We need 300,000 see-through covers a year that fix a small servo to its frame and hold the tops of its axles; z 0 is the frame face, x runs toward the motor. Frame screws of 1.7 mm sit at x ±12, the 20 x 8.3 mm case below has a rim 0.45 mm high and 0.4 mm in, and its 1 mm thread-forming screws reach z 2.7 at x ±8.9, y ±3.05. At x -5.9 a 3.95 mm journal (20 N sideways) rises from z 6.5 to 7.7 above a 4.5 mm shoulder, which stands on a 6.5 mm wheel to z 5.5, whose 38 degree tab, radius 3.2 and top z 6.45, must stop 90 degrees either side of -x against 0.059 N m; at x -1.6 a 0.8 mm pin (15 N) ends at z 6.6, with a 6.55 mm wheel to z 2.35 and a 3.26 mm pinion to z 5.6; at x 2.6 another ends at z 4.3 above a gear to hold down at z -0.05, and the pins' spacing varies by 0.1 mm.

The roof follows the gears: a tower over the output, and a lower lobe over the pinion beside it. Their walls are well under 0.9 mm in places, so I mould the cover in a transparent toughened polystyrene that fills them and accepts formed threads.

The journal runs in a 4.0 mm bore through the tower's 0.9 mm top. Below it, a 142 degree ledge leaves the 38 degree tab exactly 180 degrees of swing.

The pin at x -1.6 has a round socket; its 15 N on 0.8 x 0.65 mm is 29 MPa, against about 40 for the resin. The other pin has a slot, 0.81 x 1.01 mm, along the line of the pins. The cover therefore goes on although their spacing varies, and the flanks still hold the pin sideways. That socket sits in a boss that reaches down to 0.1 mm above the gear.

The ears are 1.0 mm thick with 2.0 mm holes and a 0.3 mm fillet at the root. Case screws form their threads in 0.8 mm pilots.

The part in FreeCAD (millimetres):

```python
"""Top cover. Roof with ears, tower, lobe and pin bosses; its origin lies in the upper seam."""

import math
import FreeCAD as App
import Part
from FreeCAD import Vector

LENGTH, WIDTH, HEIGHT = 20, 8.3, 17.3
UPPER_SEAM = 13.1
WALL = 0.9
THIN_WALL = 0.7  # over the last pinion
CORNER_R, EDGE_R, BLEND_R, FLOOR_R = 0.6, 0.3, 0.25, 0.15
DRAFT = 0.6
SLOPE = math.tan(math.radians(DRAFT))
FINE_LEAD_IN = 0.15
END_PLAY = 0.1  # of each gear stack, pin and trapped part, so that the seams always close
LIP_T, LIP_H, LIP_PLAY = 0.35, 0.45, 0.05  # the rebate that locates the cover on the case's rim
REBATE_H = LIP_H + END_PLAY
SCREW_X, SCREW_Y = 8.9, 3.05
POST_R = 1.2
SCREW_PILOT = 0.8
DECK_Z = 11.6  # top of the gear deck
ROOF_UNDER = HEIGHT - WALL
EAR_T, EAR_SIDE_X, EAR_TIP_X, EAR_ROOT_R = 1.0, 12.1, 14, 0.3
EAR_PITCH, EAR_HOLE = 24, 2.0
OUTPUT_X = -5.9
INNER_X = OUTPUT_X + 4.3
OUTER_X = INNER_X + 4.2
HARD_STOP = 90
TOWER_D, TOWER_Z = 8.1, 20.6
LOBE_D, LOBE_Z = 4.8, 19.5
TOWER_UNDER, LOBE_UNDER = TOWER_Z - WALL, LOBE_Z - THIN_WALL
WHEEL_ROOM, LOBE_ROOM = 6.82, 3.5  # round the large wheels, and round the last pinion
PIN_BOSS_D, PIN_BOSS_R, INNER_BOSS_Z, OUTER_BOSS_Z = 1.7, 0.5, 20.1, 18.0
ROOF_RIB_X, ROOF_RIB_D = 1.3, 1.0
DIMPLE_X, DIMPLE_D, DIMPLE_H = 4.9, 2.2, 0.1
PAD_X, PAD_Y, PAD_D = 6.7, 2.2, 1.2  # ejector pads under the roof
WHEEL_GAP = 0.2
FACES = (0.55, 1.0, 1.75, 2.95)  # of the second, third, fourth and output wheel: they grow with the torque
LEVELS = [DECK_Z + FINE_LEAD_IN + sum(FACES[:k]) + k * WHEEL_GAP for k in range(len(FACES))]
FIRST_Z = LEVELS[1] + FACES[0]  # the first wheel's free face; its pinion hangs under its wheel
PIN_D = 0.8
PIN_PLAY = 0.01
PIN_FLOAT = 0.1  # each way: the outer pin's socket is a slot along the line of the pins, for the scatter of their distance in two mouldings
INNER_PIN_Z, INNER_PIN_L, OUTER_PIN_Z, OUTER_PIN_L = 10.1, 9.6, 11.0, 6.4
HOLD_DOWN_D = 2.6  # the boss that reaches from the roof to the first gear and backs the outer pin
TAB_ANGLE = 38
STOP_R = 2.35
JOURNAL_BORE = 4.0


def polar(radius, angle):
    return radius * math.cos(math.radians(angle)), radius * math.sin(math.radians(angle))


def arc(centre, radius, start, stop):
    """The first, middle and last point of a level arc."""
    return [centre + Vector(*polar(radius, a)) for a in (start, (start + stop) / 2, stop)]


def outline(arcs):
    """A closed wire through the arcs, with straight lines across the gaps."""
    edges = []
    for this, following in zip(arcs, arcs[1:] + arcs[:1]):
        edges.append(Part.Arc(*this).toShape())
        if this[-1].distanceToPoint(following[0]) > 1e-6:
            edges.append(Part.makeLine(this[-1], following[0]))
    return Part.Wire(edges)


def extruded(wire, height):
    return Part.Face(wire).extrude(Vector(0, 0, height))


def fillet_top(shape, z, radius):
    """Rounds all edges that lie at height z."""
    return shape.makeFillet(radius, [e for e in shape.Edges if abs(e.CenterOfMass.z - z) < 1e-4])


def screw_places():
    """The four corners."""
    return [Vector(end * SCREW_X, side * SCREW_Y, 0) for end in (-1, 1) for side in (-1, 1)]


def sector(inner, outer, middle, angle, centre):
    """A piece of a ring about the centre."""
    first, last = middle - angle / 2, middle + angle / 2
    return outline([arc(centre, outer, first, last), arc(centre, inner, last, first)])


def roof_outline(radius, z):
    """The cover's plan, with its corners rounded about fixed centres."""
    x, y = LENGTH / 2 - CORNER_R, WIDTH / 2 - CORNER_R
    return outline([
        arc(Vector(x, y, z), radius, 0, 90),
        arc(Vector(-x, y, z), radius, 90, 180),
        arc(Vector(-x, -y, z), radius, 180, 270),
        arc(Vector(x, -y, z), radius, 270, 360),
    ])


def room_outline(inset, z=0, shrink=0):
    """The case's plan, drawn in by inset, less the four screw posts; then shrunk all round."""
    post_r, blend = POST_R + shrink, BLEND_R - shrink
    x, y = LENGTH / 2 - inset - shrink, WIDTH / 2 - inset - shrink
    reach = post_r + blend
    # Directions from the centres of the two blends to the post
    at_end = math.degrees(math.acos((SCREW_X - x + blend) / reach))
    at_side = math.degrees(math.asin((SCREW_Y - y + blend) / reach))
    corner = [
        arc(Vector(x - blend, SCREW_Y - polar(reach, at_end)[1], z), blend, 0, at_end),
        arc(Vector(SCREW_X, SCREW_Y, z), post_r, at_end + 180, at_side + 180),
        arc(Vector(SCREW_X - polar(reach, at_side)[0], y - blend, z), blend, at_side, 90),
    ]
    arcs = []
    for end, side in ((1, 1), (-1, 1), (-1, -1), (1, -1)):
        placed = [[Vector(end * p.x, side * p.y, p.z) for p in points] for points in corner]
        arcs += placed if end == side else [points[::-1] for points in placed[::-1]]
    return outline(arcs)


def rebate():
    """The room for a lip, flared at its mouth."""
    flare = FINE_LEAD_IN - LIP_PLAY
    mouth = Part.makeLoft([room_outline(LIP_T, 0, -flare), room_outline(LIP_T, flare)], True, True)
    return extruded(room_outline(LIP_T, flare), REBATE_H - flare).fuse(mouth)


def lead_in(at, d):
    """The countersink at the mouth of a bore that looks down."""
    return Part.makeCone(d / 2 + FINE_LEAD_IN, d / 2, FINE_LEAD_IN, at)


def drafted_round(d, at, length):
    """A drafted round, d across at its start and narrowing along z by length."""
    return Part.makeCone(d / 2, d / 2 - abs(length) * SLOPE, abs(length), at, Vector(0, 0, length))


def pocket(inset, depth):
    """A drafted room with a rounded floor."""
    room = Part.makeLoft([room_outline(inset), room_outline(inset, depth, depth * SLOPE)], True, True)
    return fillet_top(room, depth, FLOOR_R)


def pin_slot(d, z):
    """The outline of the outer pin's socket."""
    return outline([
        arc(Vector(OUTER_X + PIN_FLOAT, 0, z), d / 2, -90, 90),
        arc(Vector(OUTER_X - PIN_FLOAT, 0, z), d / 2, 90, 270),
    ])


roof, under, tower, lobe, hold_down = (z - UPPER_SEAM for z in (HEIGHT, ROOF_UNDER, TOWER_UNDER, LOBE_UNDER, FIRST_Z + END_PLAY))

cover = Part.makeLoft([roof_outline(CORNER_R, EAR_T), roof_outline(CORNER_R - (roof - EAR_T) * SLOPE, roof)], True, True)
cover = fillet_top(cover, roof, EDGE_R)

arch = [Vector(EAR_SIDE_X, -WIDTH / 2, 0), Vector(EAR_TIP_X, 0, 0), Vector(EAR_SIDE_X, WIDTH / 2, 0)]
ears = extruded(outline([arch, [p * -1 for p in arch]]), EAR_T)
ears = ears.cut([Part.makeCylinder(EAR_HOLE / 2, EAR_T, Vector(end * EAR_PITCH / 2, 0, 0)) for end in (-1, 1)])

# Fillets at the ears' roots
span = LENGTH + 2 * EAR_ROOT_R - EAR_T * SLOPE
right = []
for angle in (270, 225, 180):
    x, z = polar(EAR_ROOT_R, angle)
    right.append(Vector(span / 2 + x, CORNER_R - WIDTH / 2, EAR_T + EAR_ROOT_R + z))
left = [Vector(-p.x, p.y, p.z) for p in reversed(right)]
roots = Part.Face(outline([right, left])).extrude(Vector(0, WIDTH - 2 * CORNER_R, 0))

cover = cover.fuse(ears).removeSplitter()
cover = cover.fuse(roots).removeSplitter()

for x, d, top in ((OUTPUT_X, TOWER_D, TOWER_Z), (INNER_X, LOBE_D, LOBE_Z)):
    drum = drafted_round(d, Vector(x, 0, under), top - ROOF_UNDER)
    cover = cover.fuse(fillet_top(drum, top - UPPER_SEAM, EDGE_R)).removeSplitter()
for x, top in ((INNER_X, INNER_BOSS_Z), (OUTER_X, OUTER_BOSS_Z)):
    boss_h = WALL + EDGE_R
    boss = Part.makeCylinder(PIN_BOSS_D / 2, boss_h, Vector(x, 0, top - UPPER_SEAM - boss_h))
    cover = cover.fuse(fillet_top(boss, top - UPPER_SEAM, PIN_BOSS_R)).removeSplitter()

cover = cover.cut(rebate()).cut(pocket(WALL, under))

# The fourth wheel's room takes a slice off the first gear's hold-down
length = under - hold_down
cover = cover.fuse(Part.makeCone(HOLD_DOWN_D / 2, HOLD_DOWN_D / 2 + length * SLOPE, length, Vector(OUTER_X, 0, hold_down))).removeSplitter()
for x, d, mouth, top in ((OUTPUT_X, WHEEL_ROOM, 0, tower), (INNER_X, WHEEL_ROOM, 0, under), (INNER_X, LOBE_ROOM, under, lobe)):
    cover = cover.cut(drafted_round(d, Vector(x, 0, mouth), top - mouth))

ribs = [drafted_round(ROOF_RIB_D, Vector(ROOF_RIB_X, side * (WIDTH / 2 - WALL), under), REBATE_H + END_PLAY - under) for side in (-1, 1)]
cover = cover.fuse(ribs).removeSplitter()

# The ledge whose two ends stop the output gear's tab
ledge = sector(STOP_R, (WHEEL_ROOM + THIN_WALL) / 2, 0, 360 - 2 * HARD_STOP - TAB_ANGLE, Vector(OUTPUT_X, 0, lobe))
cover = cover.fuse(extruded(ledge, tower - lobe)).removeSplitter()
cover = cover.cut(Part.makeCylinder(JOURNAL_BORE / 2, HEIGHT, Vector(OUTPUT_X, 0, 0)))
cover = cover.cut(lead_in(Vector(OUTPUT_X, 0, tower), JOURNAL_BORE))

# The inner pin's socket is round; the outer pin's is a slot, whose flanks take the first gear's tooth forces
cover = cover.cut(Part.makeCylinder((PIN_D + PIN_PLAY) / 2, INNER_PIN_Z + INNER_PIN_L + END_PLAY - UPPER_SEAM, Vector(INNER_X, 0, 0)))
cover = cover.cut(lead_in(Vector(INNER_X, 0, lobe), PIN_D + PIN_PLAY))
cover = cover.cut(extruded(pin_slot(PIN_D + PIN_PLAY, hold_down), OUTER_PIN_Z + OUTER_PIN_L + END_PLAY - UPPER_SEAM - hold_down))
cover = cover.cut(Part.makeLoft([
    pin_slot(PIN_D + PIN_PLAY + 2 * FINE_LEAD_IN, hold_down),
    pin_slot(PIN_D + PIN_PLAY, hold_down + FINE_LEAD_IN),
], True, True))

for place in screw_places():
    cover = cover.cut(Part.makeCylinder(SCREW_PILOT / 2, under, place))
    cover = cover.cut(lead_in(place, SCREW_PILOT))

cover = cover.fuse(Part.makeCylinder(DIMPLE_D / 2 + DIMPLE_H, DIMPLE_H, Vector(DIMPLE_X, 0, under - DIMPLE_H))).removeSplitter()
cover = cover.cut(Part.makeCylinder(DIMPLE_D / 2, DIMPLE_H, Vector(DIMPLE_X, 0, roof - DIMPLE_H)))
pads = [Part.makeCylinder(PAD_D / 2, DIMPLE_H, Vector(PAD_X, side * PAD_Y, under - DIMPLE_H)) for side in (-1, 1)]
cover = cover.fuse(pads).removeSplitter()

result = cover
Part.show(result)
```
